Guard posts stand beside a punch press, and one of these holds each post's lower end and another its upper end to the frame. The post's axis is 184 mm from the flat face of a steel box column, whose wall is 15.9 mm thick and can be tapped; the face is 152 mm wide, with 22 mm corner radii. Each end of the post is a flat 66 mm square with an M10 thread in its middle. Post, screen and sensor weigh 15 kg, which one bracket must be able to carry alone, and someone may push the post along the press with 300 N. Four posts on each of 24 presses a year take 192 pieces.

The same piece should serve at top and bottom, so I make it a plain angle: S235 sheet of 4.76 mm, laser cut with its holes and bent once. It stands the same way up in both places, with its long leg under the post's foot or on the post's top.

The long leg is 222 mm, with an 11 mm hole at 184 mm for the post's screw. The upright leg is 53 mm high and has two 11 mm holes, 44 mm apart, for M10 screws into the column. The width of 90 mm fits the column's flat, which is 108 mm wide, and carries the whole 66 mm end of the post.

With the full weight on one bracket the bend sees 150 N x 184 mm = 28 N m, or 81 MPa. The push acts on the long leg's 90 mm width and hardly stresses it, at 9 MPa. But its 300 N x 184 mm = 55 N m also twists the upright leg between the bend and the screws: 3 x 55 N m / (90 mm x (4.76 mm)²) = 81 MPa in shear. With the full weight that makes an equivalent stress of 162 MPa, below the 235 MPa at which the sheet yields. The inside bend radius is 6 mm, a little over the thickness, so the sheet doesn't crack. It is painted.

The part in CadQuery (millimetres):

```python
"""Post bracket."""

import cadquery as cq

WINDOW = 355.6
BOX_W = 203.2
CORNER_X = (WINDOW + BOX_W) / 2
OUTER_X = CORNER_X + BOX_W / 2
POST_X = 565
BRACKET_L, BRACKET_W, BRACKET_H, BRACKET_T, BRACKET_R, BRACKET_HOLE_Y, BRACKET_HOLE_Z = 222, 90, 53, 4.76, 6, 22, 36
HOLE = 11

post_hole = cq.Workplane("XY").center(POST_X - OUTER_X, 0).circle(HOLE / 2).extrude(BRACKET_T)
screw_holes = (
    cq.Workplane("YZ")
    .pushPoints([(-BRACKET_HOLE_Y, BRACKET_HOLE_Z), (BRACKET_HOLE_Y, BRACKET_HOLE_Z)])
    .circle(HOLE / 2)
    .extrude(BRACKET_T)
)

result = (
    cq.Workplane("XZ")
    .polyline([(0, 0), (BRACKET_L, 0), (BRACKET_L, BRACKET_T), (BRACKET_T, BRACKET_T), (BRACKET_T, BRACKET_H), (0, BRACKET_H)])
    .close()
    .extrude(BRACKET_W / 2, both=True)
    .edges(cq.selectors.NearestToPointSelector((BRACKET_T, 0, BRACKET_T)))
    .fillet(BRACKET_R)
    .edges(cq.selectors.NearestToPointSelector((0, 0, 0)))
    .fillet(BRACKET_R + BRACKET_T)
    .cut(post_hole)
    .cut(screw_holes)
)
```
